The lower rear opening of a floor-standing cabinet, 547 mm wide and from 120 to 320 mm above the floor, needs a removable cover that carries the mains and nitrogen inlets; 30 are needed a year. Measured from the cabinet's middle (x, to the right seen from inside) and the floor (z), it meets M4 threads in the frame at x = ±220, z = 107.5 and 335, takes an M20 mains plug at (-230, 280), an M12 gas union at (-170, 280) and an M4 earth screw with a toothed lug at (-130, 280), and lets a 50.8 mm exhaust tube, held elsewhere, pass at (220, 240). A vacuum pump behind x = -60 needs cooling air but must be out of reach of fingers, and the cover may fill 650 mm of width between 90 and 350 mm high, in dry room air.

The cover has to close an opening, hold two connections and let air through, and a flat plate does all three. I laser cut it from 2 mm DC01 and powder coat it. At 580 x 250 mm it laps the frame by at least 16 mm on every side, so no edge needs folding.

The plug and union are clamped in round holes of 20.3 and 12.3 mm. The exhaust tube gets 52.8 mm, 1 mm clear all round, so the plate slides off along the tube when the pump needs service. Powder coating insulates the plate from the frame, and a mains plug sits in it, so it has an earth screw of its own, whose toothed lug cuts through the coating to the steel.

Pump air passes through 21 slots of 56 x 6 mm, about 6,900 mm² in all. A fingertip reaches at most about 10 mm through a 6 mm slot, well short of the pump, and 8 mm of metal stays between the rows.

CAD program (CadQuery, mm):

```python
"""Utility plate. Drawn as seen from inside, y being the height over the floor."""

import cadquery as cq

SIDES = (-1, 1)
CLEAR = {3: 3.4, 4: 4.5, 5: 5.5, 6: 6.6}  # clearance holes
BASE_Z = (90, 95)
SILL_H, RAIL_H = 25, 30
SHELF_Z = 350  # floor of the electrical bay
UTILITY, UTILITY_T, UTILITY_MID, UTILITY_SCREW_X = (580, 250), 2, 222, 220  # rear plate
UTILITY_SCREW_Z = (BASE_Z[1] + SILL_H / 2, SHELF_Z - RAIL_H / 2)
MAINS_AT, GAS_INLET_AT = (-230, 280), (-170, 280)  # x and z
UTILITY_EARTH = (-130, 280)
DUCT_D = 50.8
DUCT_X = 220
DUCT_Z = (545, 240)
PUMP_AT = (-60, 612)

plate = (
    cq.Workplane("XY")
    .moveTo(0, UTILITY_MID)
    .rect(*UTILITY)
    .extrude(UTILITY_T)
    .edges("|Z")
    .fillet(3)
)
plate = (
    plate.faces(">Z")
    .workplane(origin=(0, 0, 0))
    .pushPoints([(s * UTILITY_SCREW_X, z) for s in SIDES for z in UTILITY_SCREW_Z])
    .hole(CLEAR[4])
    .pushPoints([(DUCT_X, DUCT_Z[1])])
    .hole(DUCT_D + 2)
    .pushPoints([MAINS_AT])
    .hole(20.3)
    .pushPoints([GAS_INLET_AT])
    .hole(12.3)
    .pushPoints([UTILITY_EARTH])
    .hole(CLEAR[4])
)
plate = (
    plate.faces(">Z")
    .workplane(origin=(PUMP_AT[0], UTILITY_MID - 30, 0))
    .rarray(70, 14, 3, 7)
    .slot2D(50 + 6, 6)
    .cutThruAll()  # air for the pump
)

result = plate
```
